- Job: cross-piece of the sliding yoke that carries a track's front idler wheel. The tensioner pushes on it.
- It joins two yoke arms, 64 mm high, whose inner faces are 104.2 mm apart.
- Datum: the arms' middle height. The tensioner's 30 mm rod ends flat against the piece, central between the arms and 15 mm above the datum, with an M12 thread in its end.
- The idler wheel, 260 mm across, turns just ahead. Its axle is 14 mm below the datum and 152 mm in front of the rod's end.
- The rod pushes with 9 kN before its recoil spring yields, and with somewhat more after that.
- The yoke slides between guides above and below, so nothing may stand out past the arms' edges.
- 300 a year; mud and grit.

This is a short beam, loaded in the middle and welded at both ends. I take 12.7 mm S355 plate, laser-cut to 104.2 x 62 mm. It is 1 mm lower than the arms at each edge, so that it stays clear of the guides.

One 13.5 mm hole takes the M12 screw that holds the rod. Taken as simply supported, the plate sees 9,000 / 4 x (104.2 - 15) = 201 N·m. Beside the hole 48.5 mm of its height is left, which gives 154 MPa of 355. The rest is for the spring's rise.

Thicker plate would not fit. With the screw's 7.5 mm head in front of it, the piece already comes within about 3 mm of the idler's rim.

The part in CadQuery (millimetres):

```python
"""Yoke back. y runs upward, with the arms' middle height at y = 200; the rod ends against the face at z = 0."""

import cadquery as cq

T13 = 12.7
CLEAR = {3: 3.4, 4: 4.5, 5: 5.5, 6: 6.6, 8: 9, 10: 11, 12: 13.5, 16: 17.5}  # ISO 273 medium
FRAME_IN, YOKE_PLAY = 66.3, 1.5  # all round the yoke, for bending, welding and paint
AXLE_HALF = FRAME_IN - YOKE_PLAY - T13
YOKE_Z = (168, 232)
TENSION_Z = 215

result = (
    cq.Workplane("XY")
    .center(0, (YOKE_Z[0] + YOKE_Z[1]) / 2)
    .rect(2 * AXLE_HALF, YOKE_Z[1] - YOKE_Z[0] - 2)
    .extrude(T13)
    .cut(cq.Workplane("XY").center(0, TENSION_Z).circle(CLEAR[12] / 2).extrude(T13))
)
```
